Near each end of a load deck, a member ties the two lengthwise beams together.

- The beams are 60 mm square tubes, and their facing sides stand 410 mm apart. Their top faces carry the deck panels, and so must this member's.
- Outside each beam, in line with this member, a 60 mm square stub carries a side rail. The rail's middle is 195 mm from the beam's middle.
- Load: a third of 29.4 kN on one rail, shared by two stubs, so 4.9 kN at the rail. The member must carry the stub's moment across the deck.
- Room: 110 mm below the panels.
- Welded in place, rained on. 240 a year.

The stub's moment should run straight through the beam into this member. A tube of the stub's own 60 mm square section does that: its walls stand opposite the stub's, and its top lies flush under the panels. A flat bar on edge would carry the panels too, but would meet only the middle of the stub.

With a 4 mm wall, the moment of 4.9 kN x 195 mm = 0.96 kNm over about 14,500 mm³ gives 66 MPa. That is modest for S355 and leaves room for knocks on the rail.

It is sawn square to 410 mm from stock tube and welded all round at both ends, which also seals it against water. There are no holes.

The part in build123d (millimetres):

```python
"""Deck cross tube."""

from build123d import *

CUT = Mode.SUBTRACT
TUBE = 60
TUBE_WALL = 4
DECK_BEAM_Y = 235


def box_tube(w, h, wall, length):
    """Hollow section EN 10219 along z, w along x."""
    with BuildPart() as tube:
        with BuildSketch():
            RectangleRounded(w, h, 2 * wall)
            RectangleRounded(w - 2 * wall, h - 2 * wall, wall, mode=CUT)
        extrude(amount=length / 2, both=True)
    return tube.part


DECK_CROSS_L = 2 * DECK_BEAM_Y - TUBE
length = DECK_CROSS_L
wall = TUBE_WALL

result = box_tube(TUBE, TUBE, wall, length)
```
